Design the front and side walls of a robot's control cabinet, 300 a year, for dusty halls; they carry only lid and doors. Datum: x centre plane, y arm axis (front negative), z floor. They stand on a frame at z 140, 400 wide, front y -910, with rounded corners of about 30. The lid's underside is at z 1,108, falling 38° ahead of y -622. A rear cover starts at y -60. Each side (y/z) has a door opening, -825 to -350 / 190 to 1,045, its top sloping ahead of -595; M4 hinge nuts at -334.5 / 266±18 and 982±18; an M25 gland at -850/167; an 8 mm grommet at -700/153. On the right: M16 sockets at -850/290 and -230/720, 760, 800; 22 mm buttons at -855/750, 800. Front: 124 mm square filter at z 228, M4 screws 135 apart; isolator at z 574, M4 screws 52 apart.

Three walls with many cut-outs and little load suit one sheet of 2 mm DC01. Every opening but the hinge holes is laser-cut in the flat, so door, filter and isolator keep their places relative to each other. The hinge-nut holes, 5.4 mm, are drilled.

The front and both sides stay in one blank, joined by two rolled corners of 30 mm outside radius. This saves two long welds where people see and touch the cabinet, and leaves no seam for dust. The top edge follows the lid's 38° slope.

The door openings leave a frame of sheet all round: 50 mm below, 63 mm above, and 55 mm of flat wall in front before the corner begins. Behind them 290 mm of wall remains for the hinges. The cut-outs have small play: 25.5 mm for the gland, 16.5 for the sockets, 22.5 for the buttons and 125 mm square for the filter.

The isolator's shaft hole and four screw holes are centred on z 640, 66 mm above the brief's 574: IEC 60204-1 asks for the handle to be at least 600 above the floor, which 574 would miss by 26. At 640 even the lower edge of its 68 mm handle plate lies at 606. The lead engineer is asked to put this height into the brief, and the wiring's designer to lead the supply cord and its cores 66 mm higher, to the switch. The shell is powder-coated once both its frame and the lid are welded to it.

CAD program (FreeCAD, mm):

```python
"""Cabinet shell."""

import math

import FreeCAD as App
import Part
from FreeCAD import Vector

DECK_Z = 1110  # top of the cabinet
CLEAR = {3: 3.4, 4: 4.5, 5: 5.5, 6: 6.6, 8: 9, 10: 11, 12: 13.5}
CLINCH = (5.4, 0.9, 7.9, 2)  # M4 self-clinching nut: shank and its length, body and its height
SHEET = 2
WIDTH = 400
FRONT_Y = -910
SEAM_Y = -60
KNEE_Y = -622  # where the console slope begins
SLOPE = 38
FRONT_R = 30
BEND_R = 3  # inside the lid's bend, which the side walls' top corner follows
BASE_Z = 130  # top of the floor base
FOOT_T = 10
WALL_Z = BASE_Z + FOOT_T
DOOR_Y, DOOR_Z = (-825, -350), (190, 1045)  # the opening
DOOR_CORNER = 230  # cut off along the slope
DOOR_GAP = 3
HINGE_Z = (266, 982)
FRONT_VENT_Z = 228
GRILLE_CUT = 124
GRILLE_SCREWS = 135
ISOLATOR_Z = 640  # IEC 60204-1 asks for its handle at 600 or more above the floor
GLAND_AT = (-850, 167)
AIR_AT = (-850, 290)
RELEASE_AT = ((-855, 800), (-855, 750))  # on the right wall: the brakes' key selector and hold-to-run button
SAFETY_AT = ((-230, 760), (-230, 800))  # and the sockets for outside stop buttons and for the guard
CONVEYOR_AT = (-230, 720)  # and for the conveyor's signals
BUTTON_HOLE = 22.5
LEAD_CLIP_AT = (232, -700)


def outline(points):
    """A closed wire through points; a third number rounds that corner."""
    bends = []
    for i, (u, v, *size) in enumerate(points):
        corner = Vector(u, v, 0)
        if not size:
            bends.append([corner])
            continue
        r = size[0]
        before, after = points[i - 1], points[(i + 1) % len(points)]
        a = (Vector(before[0], before[1], 0) - corner).normalize()
        b = (Vector(after[0], after[1], 0) - corner).normalize()
        half = a.getAngle(b) / 2
        start, end = corner + a * (r / math.tan(half)), corner + b * (r / math.tan(half))
        middle = corner + (a + b).normalize() * (r / math.sin(half) - r)
        bends.append([start, middle, end])
    edges = []
    for i, bend in enumerate(bends):
        edges.append(Part.LineSegment(bends[i - 1][-1], bend[0]).toShape())
        if len(bend) > 1:
            edges.append(Part.Arc(*bend).toShape())
    return Part.Wire(edges)


def circle(spot, d):
    return Part.Wire(Part.Circle(Vector(spot[0], spot[1], 0), Vector(0, 0, 1), d / 2).toShape())


def corners(u, v, at=(0, 0)):
    return [(at[0] + a * u / 2, at[1] + b * v / 2) for a, b in ((1, 1), (-1, 1), (-1, -1), (1, -1))]


TAN, COS = math.tan(math.radians(SLOPE)), math.cos(math.radians(SLOPE))
WALL_TOP = DECK_Z - SHEET
HINGE_Y = DOOR_Y[1] - DOOR_GAP / 2
ISOLATOR_SPOTS = corners(52, 52, (0, ISOLATOR_Z))
GLAND_HOLE = 25.5
AIR_HOLE = 16.5
LEAD_HOLE = 8  # for a sensor's lead
SENSOR_LEAD_AT = (LEAD_CLIP_AT[1], WALL_Z + 13)


def under_slope(y):
    return DECK_Z - SHEET / COS + (y - KNEE_Y) * TAN


def hinge_spots(way):
    """Screws of the leaves toward the rear (1) or on the door (-1), as (y, z)."""
    return [(HINGE_Y + way * 17, z + dz) for z in HINGE_Z for dz in (-18, 18)]


def door_shape():
    (y0, y1), (z0, z1), r = DOOR_Y, DOOR_Z, 6
    knee = y0 + DOOR_CORNER
    return outline([(y0, z0, r), (y1, z0, r), (y1, z1, r), (knee, z1, r), (y0, z1 - (knee - y0) * TAN, r)])


def vent_cuts(at):
    cuts = [outline([(x, z, 6) for x, z in corners(GRILLE_CUT + 1, GRILLE_CUT + 1, at)])]
    return cuts + [circle(spot, CLEAR[4]) for spot in corners(GRILLE_SCREWS, GRILLE_SCREWS, at)]


def side_panel(way):
    """The left (-1) or right wall, drawn as (y, z)."""
    y0, knee = FRONT_Y + FRONT_R, KNEE_Y + (WALL_TOP - under_slope(KNEE_Y)) / TAN
    wires = [
        outline([(y0, WALL_Z), (SEAM_Y, WALL_Z), (SEAM_Y, WALL_TOP), (knee, WALL_TOP, BEND_R), (y0, under_slope(y0))]),
        door_shape(),
    ]
    holes = [([GLAND_AT], GLAND_HOLE), ([SENSOR_LEAD_AT], LEAD_HOLE), (hinge_spots(1), CLINCH[0])]
    if way > 0:
        holes += [([AIR_AT, *SAFETY_AT, CONVEYOR_AT], AIR_HOLE), (RELEASE_AT, BUTTON_HOLE)]
    for spots, d in holes:
        wires += [circle(spot, d) for spot in spots]
    panel = Part.makeFace(wires, "Part::FaceMakerBullseye").extrude(Vector(0, 0, -way * SHEET))
    panel.Placement = App.Placement(Vector(way * WIDTH / 2, 0, 0), App.Rotation(Vector(1, 1, 1), 120))
    return panel


def front_panel():
    """The front wall, drawn as (x, z)."""
    top = under_slope(FRONT_Y)
    wires = [outline(corners(WIDTH - 2 * FRONT_R, top - WALL_Z, (0, (top + WALL_Z) / 2)))]
    wires += vent_cuts((0, FRONT_VENT_Z))
    wires.append(circle((0, ISOLATOR_Z), 12))
    wires += [circle(spot, CLEAR[4]) for spot in ISOLATOR_SPOTS]
    panel = Part.makeFace(wires, "Part::FaceMakerBullseye").extrude(Vector(0, 0, -SHEET))
    panel.Placement = App.Placement(Vector(0, FRONT_Y, 0), App.Rotation(Vector(1, 0, 0), 90))
    return panel


def front_corner(way):
    """The rolled corner; its top edge follows the slope, and is square to the sheet."""
    centre, r0, r1 = Vector(way * (WIDTH / 2 - FRONT_R), FRONT_Y + FRONT_R, 0), FRONT_R - SHEET, FRONT_R
    rays = [Vector(way * math.sin(k * math.pi / 16), -math.cos(k * math.pi / 16), 0) for k in range(-1, 10)]
    base = centre + Vector(0, 0, WALL_Z)
    height = under_slope(centre.y) + 5 - WALL_Z
    tube = Part.makeCylinder(r1, height, base).cut(Part.makeCylinder(r0, height, base))
    quarter = Part.makeBox(r1, r1, height, base + Vector(0 if way > 0 else -r1, -r1, 0))
    sections = []
    for ray in rays:
        inner, outer = centre + ray * (r0 - 2), centre + ray * (r1 + 2)
        low, high = Vector(0, 0, under_slope(centre.y + r1 * ray.y)), Vector(0, 0, DECK_Z)
        sections.append(Part.makePolygon([inner + low, outer + low, outer + high, inner + high, inner + low]))
    return tube.common(quarter).cut(Part.makeLoft(sections, True))


walls = []
for way in (-1, 1):
    walls += [front_corner(way), side_panel(way)]

result = front_panel().fuse(walls).removeSplitter()
Part.show(result)
```
